Guests reach the 850 mm high sill of an amphibious vehicle by a hanging step. This part is the lowest tread with its two legs; a separate rung is welded between the legs later.

Datum: the outer face of a vertical mounting plate, 760 mm above the ground.
- The legs start square to the plate, 216 mm to each side of its middle, and are welded to it.
- The tread's top is at most 350 mm above the ground, and nothing hangs lower than 200 mm.
- It must stand far enough out for a foot to reach it below the rung.
- Wheels turn 390 mm ahead of the middle and 410 mm behind it.
- Load: 1,000 N, also with the foot near one leg.
- Mud, water, stones. 400 a year.

One bent tube makes both legs and the tread, so no weld sits at the muddy end. The legs leave the plate level, turn down at a corner 142 mm out, and slope out to a tread 328 mm from the plate. The tread's top is 283 mm above the ground and its underside 251.

The lever sets the wall. With a foot at the end of the straight tread, 136 mm off centre, one leg takes 815 N: 815 × 328 = 267,000 N·mm at the plate. In 32 × 5 tube, with 2,498 mm³, that is 107 MPa. Welded 6061 yields at 115. A 2.5 mm wall would see 168 and bend. A foot on the bend itself would pass 115 even here, so a proof load must settle it.

Four bends of 80 mm radius, 2.5 diameters, suit so thick a wall, but they stretch its outer side by 16 / 80 = 20%. 6061-T6 breaks at about 10%, so the tube is bent in temper T4 and aged to T6 before it is welded. Outside, the step is 464 mm long and stays well clear of the wheels. A 5 mm hole under the tread lets water out.

The model, in CadQuery:

```python
"""Side step. The origin is the middle of one leg's end, on the plate's outer face and 216 mm from the plate's middle; x points outward, z up, and the other leg starts at y = -432."""

import cadquery as cq

RAIL_X, RAIL_W = 425, 45
RAIL_OUT = RAIL_X + RAIL_W / 2
SIDE_Z = 760
SIDE_PLATE_T = 10
STEP_WALL = 5
TUBE_D = 32
STEP_HALF, STEP_X, STEP_KNEE_X, GROUND_CLEARANCE = 216, 786, 600, 251

start_x = RAIL_OUT + SIDE_PLATE_T
knee_x, foot_x = STEP_KNEE_X - start_x, STEP_X - start_x
foot_z = GROUND_CLEARANCE + TUBE_D / 2 - SIDE_Z

points = [
    (0, 0, 0),
    (knee_x, 0, 0),
    (foot_x, 0, foot_z),
    (foot_x, -2 * STEP_HALF, foot_z),
    (knee_x, -2 * STEP_HALF, 0),
    (0, -2 * STEP_HALF, 0),
]
path = cq.Wire.makePolygon([cq.Vector(*p) for p in points]).fillet(80)

tube = cq.Workplane("YZ").circle(TUBE_D / 2).circle(TUBE_D / 2 - STEP_WALL).sweep(path)

# drain
drain = (
    cq.Workplane("XY", origin=(foot_x, -STEP_HALF, GROUND_CLEARANCE - SIDE_Z))
    .circle(5 / 2)
    .extrude(STEP_WALL + 2)
)

result = tube.cut(drain)
```
